Please design one screw that closes all three valve ports of a hydraulic jack and limits how far each valve opens. Depths are from the port's outer face, and the screw must lie below that face.

- Port: 11.5 mm bore, ending in a 118° shoulder that narrows to 10 mm at 9.0 mm deep; then an M10 x 1 thread, usable to 20.5 mm.
- Seal: O-ring 7.3 x 2.4 mm with a 7.5 x 11.5 x 1 mm backup ring.
- Two ports: a spring of 4.4 mm bore rests on the screw at 19.0 mm. The shut ball's near side is at 25.1 mm and should lift about 1.1 mm.
- Third port: a shim of 4 mm bore lies on the screw at 19.0 mm, and a stiff spring rests on the shim. The valve's stem ends at 25.2 mm and should lift 1.2 mm.

Oil reaches 92 MPa. The spring seat's depth must repeat each time the screw is refitted. 12,000 a year.

Oil pushes the screw out with 92 x 104 mm² = 9.6 kN, so I turn it from 42CrMo4. The thread is 8 mm long. Counting only half of its 7.2 mm of full thread as metal, the shear is about 95 MPa.

A 118° cone under the 11.4 mm head lands on the port's shoulder. The screw is tightened home there, so the spring seat always comes to 19.0 mm and the head lies 0.5 mm below the face.

The seal groove is 7.5 mm in diameter and 4.15 mm wide. It squeezes the 2.4 mm cord to 2.0 mm and leaves room for the backup ring on the outer side.

A nose, 3.6 mm in diameter and 5 mm long, passes through spring and shim and ends at 24 mm. That gives the ball 1.1 mm of lift and the stem 1.2 mm, so one screw suits all ports. A 1.5 mm slot turns it.

The part in FreeCAD (millimetres):

```python
"""Valve screw. z = 0 is the head's top face, 0.5 mm below the port's outer face; -z points into the port."""

import FreeCAD as App
import Part
from FreeCAD import Vector
from math import radians, tan

THREAD_D = 10
PORT_D = 11.5
POINT = 1 / tan(radians(59))  # a drill point's length for each mm of radius
HEAD_H = 2.5
SEAL_W = 3.15
LAND = 1.85
UNDERCUT_W = 2
UNDERCUT_D = 8.4
SLOT_W = 1.5
SCREW_BACKUP_H, THREAD_L, NOSE_D, NOSE_L = 1, 8, 3.6, 5
SCREW_SHOULDER = HEAD_H + SCREW_BACKUP_H + SEAL_W + LAND
SCREW_L = SCREW_SHOULDER + UNDERCUT_W + THREAD_L
VALVE_SCREW = [(NOSE_D - 1, -SCREW_L - NOSE_L), (NOSE_D, 0.5 - SCREW_L - NOSE_L), (NOSE_D, -SCREW_L), (UNDERCUT_D, -SCREW_L), (THREAD_D, 0.8 - SCREW_L),
               (THREAD_D, -SCREW_SHOULDER), (PORT_D - 0.1, (PORT_D - 0.1 - THREAD_D) / 2 * POINT - SCREW_SHOULDER), (PORT_D - 0.1, -0.5), (PORT_D - 1.1, 0)]
SCREW_GROOVES = (PORT_D - 4, LAND - SCREW_SHOULDER, SEAL_W + SCREW_BACKUP_H), (UNDERCUT_D, -SCREW_SHOULDER - UNDERCUT_W, UNDERCUT_W)


def spin(outline):
    """Revolves an outline of (diameter, z) about Z, solid to the axis."""
    points = [Vector(d / 2, 0, z) for d, z in outline]
    ends = [Vector(0, 0, p.z) for p in (points[-1], points[0]) if p.x]
    profile = Part.Face(Part.makePolygon(points + ends + points[:1]))
    return profile.revolve(Vector(0, 0, 0), Vector(0, 0, 1), 360)


def groove(d, z, width):
    """An outside groove, down to diameter d."""
    base = Vector(0, 0, z)
    return Part.makeCylinder(d / 2 + 5, width, base).cut(Part.makeCylinder(d / 2, width, base))


screw = spin(VALVE_SCREW)
for g in SCREW_GROOVES:
    screw = screw.cut(groove(*g))
screw = screw.cut(Part.makeBox(SLOT_W, PORT_D, 2 * SLOT_W, Vector(-SLOT_W / 2, -PORT_D / 2, -SLOT_W)))

result = screw.removeSplitter()
Part.show(result)
```
